One end of an air piston has an open seal seat, so that the U-cup can be slipped on last. This part closes that seat.

- It sits on a 12 mm stub, against a 19 mm shoulder.
- The seal fills the space between 19 mm and the 25 mm cylinder, with its lips facing this part. Air must reach the lips freely.
- A push-on ring of 17.8 mm outside diameter holds it from behind.
- Load: only the seal's friction as the piston draws back.
- At the end of travel, a fixed rim of 24.9 mm outside and 19 mm inside diameter comes within 2.0 mm of the shoulder.
- A magnetic switch reads the piston, so the part must not be magnetic.
- Needed yearly: 12,000.

With so little load, a plain washer is enough. Stamping from 5052-H32 strip makes it in one stroke, hole and outline together, and aluminium leaves the switch's magnet alone.

The outside diameter of 24 mm covers most of the seal's face yet leaves 0.5 mm all round to the cylinder. Air reaches the lips through that gap, and the washer stays off the wall even when it sits off centre. The 12.2 mm hole slips over the stub with 0.1 mm a side.

At 1.2 mm thick it is stiff enough to span the 3.1 mm from the push-on ring to its own edge under seal friction. It also keeps 0.8 mm from the fixed rim at the end of travel.

The model, in FreeCAD:

```python
"""Seal retainer. Closes the seal's groove at the stub end of a piston."""

import FreeCAD as App
import Part
from FreeCAD import Vector

WASHER_D, WASHER_HOLE, WASHER_T = 24, 12.2, 1.2

washer = Part.makeCylinder(WASHER_D / 2, WASHER_T)
hole = Part.makeCylinder(WASHER_HOLE / 2, WASHER_T + 2, Vector(0, 0, -1))

result = washer.cut(hole)
Part.show(result)
```
